Six of these clamp a motor's laminated stator against a step in its aluminium frame and at the same time pull the front end shield home, each with 6 kN that must survive heating and cooling. Taking the stack's rear face as datum, the screw lies in a notch 5.6 mm wide, passes forward through 122.7 mm of stack and frame, and meets an M5 thread 19 mm deep in aluminium. The frame's wall is 4.5 mm from the screw's axis, there are 10 mm of height behind the datum, and a driver comes straight from the rear; 18,000 are needed a year.

ISO 4762 lists M5 cap screws only up to 50 mm long, and 18,000 a year suits heading and thread rolling. The length under the head is 140 mm, so 17.3 mm enters the aluminium, about 3.5 diameters.

The shank is 4.5 mm, close to M5's pitch diameter. The wire is therefore already the right size for rolling, and only the last 22 mm are threaded. At 6 kN the thread, the weakest section, carries 6,000 / 14.2 = 423 MPa, comfortable for 23MnB4 hardened to class 10.9. The shank's 118 mm stretch by about 0.2 mm, which keeps the clamp load when the joint settles.

The head is 8.5 mm across and 5 high, so it clears the frame's wall by 0.25 mm. A 4 mm hexagon socket lets a slim driver reach it. The screw is blackened, which adds next to nothing to the thread.

CAD program (OpenSCAD, mm):

```openscad
// Shield screw.

$fn = 96;
eps = 0.01;

TIE_L = 140;
TIE_WIRE = 4.5;
TIE_THREAD_L = 22;
TIE_HEAD = [8.5, 5];    // across, high
TIE_SOCKET = [4, 2.8];  // across, high

// A tie screw from its tip to its top, with the head of an ISO 4762 M5; thread is the diameter of its threaded end.
module tie_outside(thread) {
    shank = TIE_WIRE / 2;
    end = thread / 2;
    head = TIE_HEAD[0] / 2;

    rotate_extrude()
        polygon([
            [0, -TIE_L],
            // tip
            [end - 0.5, -TIE_L],
            [end, 0.5 - TIE_L],
            // run-out
            [end, TIE_THREAD_L - TIE_L],
            [shank, TIE_THREAD_L - TIE_L],
            // head
            [shank, -0.3],
            [shank + 0.3, 0],
            [head - 0.2, 0],
            [head, 0.2],
            [head, TIE_HEAD[1] - 0.5],
            [head - 0.5, TIE_HEAD[1]],
            [0, TIE_HEAD[1]]
        ]);
}

module socket() {
    translate([0, 0, TIE_HEAD[1] - TIE_SOCKET[1]])
        cylinder(r = TIE_SOCKET[0] / 2 / cos(30), h = TIE_SOCKET[1] + eps, $fn = 6);
}

difference() {
    tie_outside(5);
    socket();
}
```
